The nose of a spraying drone needs an upper cover over its electronics deck. It meets a lower cover at a flat seam. Datum: the deck's centre, on the seam.

- The deck's top lies 124.6 mm above the seam and has M4 threads at ±104 mm, 62 mm forward.
- A board housing on the deck reaches 153 mm above the seam.
- The lower cover has two tabs behind the front wall, with M3 threads at ±116 mm, 21 mm above the seam.
- Arms are hinged 252 mm out on each side. The flanks must be open beyond 175 mm out, from 90 mm forward to the rear, up to 130 mm above the seam.
- The tank's front stands 56 mm aft at deck height. The tank is about 250 mm wide there, and 290 mm wide at 112 mm aft.
- It is knocked by branches and hands, washed daily, and shows the customer's colour.
- It comes off from outside with a hex key. 1,000 a year.

Knocks and paint point to PC-ABS: it is tough, and the coat keeps the sun off it. I mould one shell, 2.8 mm thick, that slopes back over the board housing toward the tank and is cut away there. Only the front wall is thinner: it tapers from 2.8 mm at the seam to 1.7 mm just under its bend, 49 mm up. That is still an ordinary wall for PC-ABS, and the bend stiffens it, but it has only 37% of the bending strength of the full wall.

Everything must leave the mould in one pull. The lowest 52 mm of wall therefore narrow slightly upward, and the arm openings run down to the seam instead of being windows.

The deck's threads lie far below the skin. Two deep wells reach down to them, with 9.5 mm bores for screw and key and a 2.5 mm floor under each head. They hold the cover down. Two screws through the front wall, in drilled 3.3 mm holes, tie it to the lower cover so that the seam can't gape.

Each side also has a large, eye-shaped opening with a raised lip. The draft on both faces thins this lip toward its rear end, which lies higher. Its outline therefore starts 3.4 mm outside the opening: that gives 3.0 mm at the front and leaves 1.5 mm at the rear. A start at 2.5 mm would leave only about 0.6 mm there, which a knock would break into a sharp edge.

CAD program (CadQuery, mm):

```python
"""Cowl."""

import math
import cadquery as cq

LEFT, RIGHT = -1, 1
CLEAR = {3: 3.4, 4: 4.5, 5: 5.5, 6: 6.6, 8: 9.0}
DECK_GAP, PLATE_T = 64, 5
DECK_OUT = DECK_GAP / 2 + PLATE_T
COVER_WALL, NOSE_SEAM, SEAM_GAP = 2.8, -88, 0.4
COWL_SEAT = DECK_OUT - NOSE_SEAM - SEAM_GAP
NOSE_RIM = [(0, -201), (104, -199), (160, -188), (209, -160), (231, -98), (220, 230)]
NOSE_RIDGE = [(0, -199), (104, -197), (160, -186), (207, -158), (229, -97), (218, 228)]
NOSE_ROUND = (0.3, 0.05, 0.4, 0.45, 0.3, 0.05)
COWL_BAND = [(0, NOSE_RIM), (52, NOSE_RIDGE)]
COWL_HOOD = [(52, NOSE_RIDGE),
             (90, [(0, -177), (108, -171), (162, -169), (205, -147), (226, -90), (216, 227)]),
             (125, [(0, -146), (112, -137), (158, -142), (198, -129), (221, -76), (214, 226)]),
             (160, [(0, -100), (116, -88), (153, -104), (190, -99), (213, -52), (210, 225)]),
             (185, [(0, -44), (118, -34), (150, -62), (183, -64), (204, -20), (204, 224)]),
             (205, [(0, 26), (118, 32), (148, -18), (177, -26), (194, 15), (196, 223)]),
             (228, [(0, 115), (118, 116), (147, 38), (170, 28), (182, 62), (186, 222)]),
             (252, [(0, 196), (118, 194), (146, 104), (162, 94), (169, 120), (173, 221)])]
COWL_EYE = [(100, -191, 0.5), (140, -184, 60), (167, -174, 40), (193, -151, 40), (197, -114, 1), (181, -139, 40), (156, -164, 60), (128, -180, 80)]
EYE_LIP_W, EYE_LIP_H = 3.4, 4  # the draft on both faces leaves 1.5 of this width at the lip's rear end
COWL_EDGE = [(46, -12, 4), (60, 28, 4), (128, 28, 15), (156, 80, 6), (200, 112, 20), (250, 104)]
COWL_NOTCH_Y, COWL_NOTCH_H, COWL_WELLS = -101, 140, [(104, -62)]
NOSE_TAB_X = 116
NOSE_SCREW_Z = 21
WELL_D, WELL_FLOOR = 9.5, 2.5


def tan(degrees):
    return math.tan(math.radians(degrees))


def both_sides(points):
    return [*points, *[(-p[0], *p[1:]) for p in reversed(points) if p[0]]]


def anticlockwise(points):
    return points if sum(a[0] * b[1] - a[1] * b[0] for a, b in zip(points, [*points[1:], points[0]])) > 0 else points[::-1]


def outline(points, z):
    """The closed wire through corners (x, y) or (x, y, radius) at height z."""
    points = anticlockwise(points)
    corners = [cq.Vector(p[0], p[1], z) for p in points]
    ends = []
    for k, corner in enumerate(corners):
        radius = points[k][2] if len(points[k]) > 2 else 0
        if not radius:
            ends.append((corner, None, corner))
            continue
        a, b = (corners[k - 1] - corner).normalized(), (corners[(k + 1) % len(corners)] - corner).normalized()
        half = a.getAngle(b) / 2
        reach = radius / math.tan(half)
        ends.append((corner + a * reach, corner + (a + b).normalized() * (radius / math.sin(half) - radius), corner + b * reach))
    edges = []
    for k, (start, middle, end) in enumerate(ends):
        if middle is not None:
            edges.append(cq.Edge.makeThreePointArc(start, middle, end))
        edges.append(cq.Edge.makeLine(end, ends[(k + 1) % len(ends)][0]))
    return cq.Wire.assembleEdges(edges)


def oblong(w, h, r=0, x=0, y=0):
    return [(x - w / 2, y - h / 2, r), (x + w / 2, y - h / 2, r), (x + w / 2, y + h / 2, r), (x - w / 2, y + h / 2, r)]


def inset(points, by):
    """The outline with each side moved inward; by is one size, or one for each side."""
    points = anticlockwise(points)
    sides = [cq.Vector(b[0] - a[0], b[1] - a[1], 0).normalized() for a, b in zip(points, [*points[1:], points[0]])]
    moves = by if isinstance(by, list) else [by] * len(points)
    out = []
    for k, p in enumerate(points):
        a, b = sides[k - 1], sides[k]
        turn = a.cross(b).z
        if isinstance(by, list) and abs(turn) < 0.5:
            shift = (cq.Vector(-a.y, a.x, 0) * moves[k - 1] + cq.Vector(-b.y, b.x, 0) * moves[k]) * (1 / (1 + a.dot(b)))
        else:
            shift = (b * moves[k - 1] - a * moves[k]) * (1 / turn)
        radius = p[2] if len(p) > 2 else 0
        out.append((p[0] + shift.x, p[1] + shift.y, radius and max(radius - math.copysign(1, turn) * moves[k], 0.3)))
    return out


def prism(points, start, end, draft):
    """An outline drawn out from start to end; with draft it narrows toward the end."""
    far = inset(points, abs(end - start) * tan(draft))
    return cq.Workplane(obj=cq.Solid.makeLoft([outline(points, start), outline(far, end)], True))


def post(x, y, z0, z1, d, draft):
    height = z1 - z0
    return cq.Workplane(obj=cq.Solid.makeCone(d / 2, d / 2 - height * tan(draft), height, cq.Vector(x, y, z0), cq.Vector(0, 0, 1)))


def eased(rows, count):
    """Rows of numbers at even steps of the first, on curves through the given rows that never overshoot."""
    rates = [[(v - u) / (b[0] - a[0]) for u, v in zip(a, b)] for a, b in zip(rows, rows[1:])]
    slopes = [rates[0], *([2 * p * q / (p + q) if p * q > 0 else 0 for p, q in zip(a, b)] for a, b in zip(rates, rates[1:])), rates[-1]]
    out = []
    for i in range(count):
        s = rows[0][0] + (rows[-1][0] - rows[0][0]) * i / (count - 1)
        k = max(n for n in range(len(rows) - 1) if rows[n][0] <= s + 1e-9)
        h = rows[k + 1][0] - rows[k][0]
        t = (s - rows[k][0]) / h
        out.append([(1 + 2 * t) * (1 - t) ** 2 * a + t * (1 - t) ** 2 * h * p + t * t * (3 - 2 * t) * b + t * t * (t - 1) * h * q for a, b, p, q in zip(rows[k], rows[k + 1], slopes[k], slopes[k + 1])])
    return out


def flowing(z, corners, shares):
    """A closed outline at height z, each corner blended over a share of the sides next to it."""
    points, edges = [cq.Vector(p[0], p[1], z) for p in corners], []
    ends = [(p + (points[k - 1] - p) * shares[k], p + (points[(k + 1) % len(points)] - p) * shares[k]) for k, p in enumerate(points)]
    for k, p in enumerate(points):
        edges += [cq.Edge.makeBezier([ends[k][0], p, ends[k][1]]), cq.Edge.makeLine(ends[k][1], ends[(k + 1) % len(points)][0])]
    return cq.Wire.assembleEdges(edges)


def cover_outlines(levels, shares, wall, smooth=False):
    """The outlines to loft a cover through; with a wall, those of the room inside it."""
    if smooth:
        levels = [(row[0], list(zip(row[1::2], row[2::2]))) for row in eased([[z, *(v for p in half for v in p)] for z, half in levels], 14)]
    levels, wires = [(z, both_sides(half)) for z, half in levels], []
    for k, (z, corners) in enumerate(levels):
        if wall:
            moves = []
            for i, (a, b) in enumerate(zip(corners, [*corners[1:], corners[0]])):
                inward, j, steps = cq.Vector(a[1] - b[1], b[0] - a[0], 0).normalized(), (i + 1) % len(corners), []
                for (z0, low), (z1, high) in zip(levels[max(k - 1, 0):k + 1], levels[max(k - 1, 0) + 1:k + 2]):
                    drift = cq.Vector(high[i][0] + high[j][0] - low[i][0] - low[j][0], high[i][1] + high[j][1] - low[i][1] - low[j][1], 0)
                    slope = drift.dot(inward) / 2 / (z1 - z0)
                    steps.append(wall * (math.hypot(1, slope) - slope))
                moves.append(sum(steps) / len(steps))
            corners = inset(corners, moves)
        wires.append(flowing(z - wall, corners, [*shares, *shares[:0:-1]]))
    return wires


def inner_edge(half, top):
    """What is left off a cover toward the tank."""
    return prism(both_sides([*half, (half[-1][0], 260)]), top, 0, draft=1)


def nose_screw(side):
    """On the cowl's front wall, z outward."""
    (x0, y0), (x1, y1), rise = *NOSE_RIM[1:3], NOSE_RIDGE[0][1] - NOSE_RIM[0][1]
    out = (side * (y1 - y0) / (x1 - x0), -1, rise / COWL_BAND[1][0])
    return cq.Plane(
        origin=(side * NOSE_TAB_X, y0 + (y1 - y0) * (NOSE_TAB_X - x0) / (x1 - x0) + rise * NOSE_SCREW_Z / COWL_BAND[1][0], NOSE_SCREW_Z),
        normal=out,
    )


def body(wall):
    hood = cover_outlines(COWL_HOOD, NOSE_ROUND, wall, smooth=True)
    band = cq.Solid.makeLoft([cover_outlines(COWL_BAND, NOSE_ROUND, wall)[0], hood[0]], True)
    return cq.Workplane(obj=cq.Solid.makeLoft(hood)).union(cq.Workplane(obj=band))


outside, room = body(0), body(COVER_WALL)

# lips around the eyes
raised = outside.translate((0, 0, EYE_LIP_H))
for s in (LEFT, RIGHT):
    lip = prism(inset([(s * x, y, r) for x, y, r in COWL_EYE], -EYE_LIP_W), 48, 165, draft=0.6)
    outside = outside.union(raised.intersect(lip))

# the room inside, less the bosses of the screw wells
well_points = [(s * x, y) for x, y in COWL_WELLS for s in (LEFT, RIGHT)]
for x, y in well_points:
    room = room.cut(post(x, y, COWL_SEAT, 215, WELL_D + 4, -0.7))
part = outside.cut(room)

# bores of the screw wells
for x, y in well_points:
    part = part.cut(post(x, y, COWL_SEAT + WELL_FLOOR, 215, WELL_D, -0.7))
    part = part.cut(cq.Workplane("XY", origin=(x, y, COWL_SEAT - 1)).circle(CLEAR[4] / 2).extrude(5))

# eyes
for s in (LEFT, RIGHT):
    part = part.cut(prism([(s * x, y, r) for x, y, r in COWL_EYE], 48, 165, draft=-0.6))

part = part.cut(inner_edge(COWL_EDGE, 260))

# arm notches
for s in (LEFT, RIGHT):
    part = part.cut(prism(oblong(120, 360, 0, s * 222, COWL_NOTCH_Y + 180), -1, COWL_NOTCH_H, draft=3))

# screw holes in the front wall
for side in (LEFT, RIGHT):
    part = part.cut(cq.Workplane(nose_screw(side)).circle(3.3 / 2).extrude(COVER_WALL + 1, both=True))

result = part
```
